A mains coil and its iron core are cast in resin, so that 100 shakes a second can't chafe the wire. We need the wall that holds the resin while it is poured. It stays on the magnet afterwards. Volume is 200 a year.

Datum is the middle of the steel plate on which the core stands. The wall stands on this plate, a disc of 88 with flats at x ±38, in a well of 92 diameter. Screw tips come up through the plate at y ±34 and reach in to ±31.

The core is 66 in x, 30 in y and 44 high, and its pole faces on top must stay bare. The armature hangs 0.5 above them. The coil reaches y ±25.6. It is lowered in last, from above. Its top flange, from z 38.6 to 43, has a nose 20 wide that carries the terminals out to y = -30. Resin is poured to z = 43.

This is a mould that is used once and stays on, so it needs to be tight but hardly strong: once the resin is hard, the resin does the holding. A wall of 1.2 is enough. At 200 a year an injection mould wouldn't pay, so the shell is printed in PA12 powder.

Inside it measures 71 x 56. That leaves 2.5 beside the core and 2.4 in front of the coil for resin to run down. The outside corners have a 13.2 radius. Square ones would reach 46.9 from the centre and foul the well, whose radius is 46. The long sides stay 1.8 clear of the screw tips.

The shell has no floor, since it is glued to the steel plate, which closes it. It is 43.5 high: 0.5 above the resin, so that nothing spills, with putty at the notch, and 0.5 below the poles.

A notch 20.3 wide, open at the top, lets the coil come down with its nose. The nose rests on the notch's floor and fills it to 0.15 a side, which leaves the resin little to run through. But the nose's top is at z = 43, level with the resin. By itself it would leave the 0.5 of rim missing over the notch's whole width, and resin could run out there onto the terminals. So before pouring, a bead of putty at least 0.5 high is laid across the nose, in line with the wall, from one edge of the notch to the other. It comes off once the resin is hard, so it isn't part of the model.

CAD program (build123d, mm):

```python
"""Coil shell. The origin is 11 above the steel plate: z = 0 here is z = 11 in the brief."""

from build123d import *

CUT = Mode.SUBTRACT


def about(width, middle=0):
    return middle - width / 2, middle + width / 2


def rectangle(xs, ys, radius=0):
    return [(x, y, radius) if radius else (x, y) for x, y in ((xs[0], ys[0]), (xs[1], ys[0]), (xs[1], ys[1]), (xs[0], ys[1]))]


CORE_LEG = 11
BOBBIN_H = 32
SHELL = (71, 56)
SHELL_R = 12
SHELL_T = 1.2
FOOT_FLANGE_T = 1.8
TOP_FLANGE_T = 4.4
TAB_NOSE_W = 20
TAB_NOSE_Y = -30
WINDING_Z = (FOOT_FLANGE_T, BOBBIN_H - TOP_FLANGE_T)


def outline(plane, points):
    """A closed sketch through (x, y) or (x, y, corner radius)."""
    with BuildSketch(plane, mode=Mode.PRIVATE) as sketch:
        Polygon(*[point[:2] for point in points], align=None)
        for x, y, radius in (point for point in points if len(point) == 3):
            fillet(sketch.vertices().sort_by_distance((x, y, 0))[0], radius)
    return sketch.sketch


def prism(plane, points, height, mode=Mode.ADD):
    extrude(outline(plane, points), amount=height, dir=plane.z_dir, mode=mode)


def block(xs, ys, zs, mode=Mode.ADD, radius=0, frame=Pos()):
    prism(Plane(frame).offset(min(zs)), rectangle(xs, ys, radius), abs(zs[1] - zs[0]), mode)


zs = -CORE_LEG, BOBBIN_H + 0.5
with BuildPart() as shell:
    block(*[about(size + 2 * SHELL_T) for size in SHELL], zs, radius=SHELL_R + SHELL_T)
    block(*map(about, SHELL), zs, CUT, SHELL_R)
    block(about(TAB_NOSE_W + 0.3), (TAB_NOSE_Y, 0), (WINDING_Z[1], zs[1]), CUT)  # for the coil's nose; putty on it makes up the rim while the resin is poured

result = shell.part
```
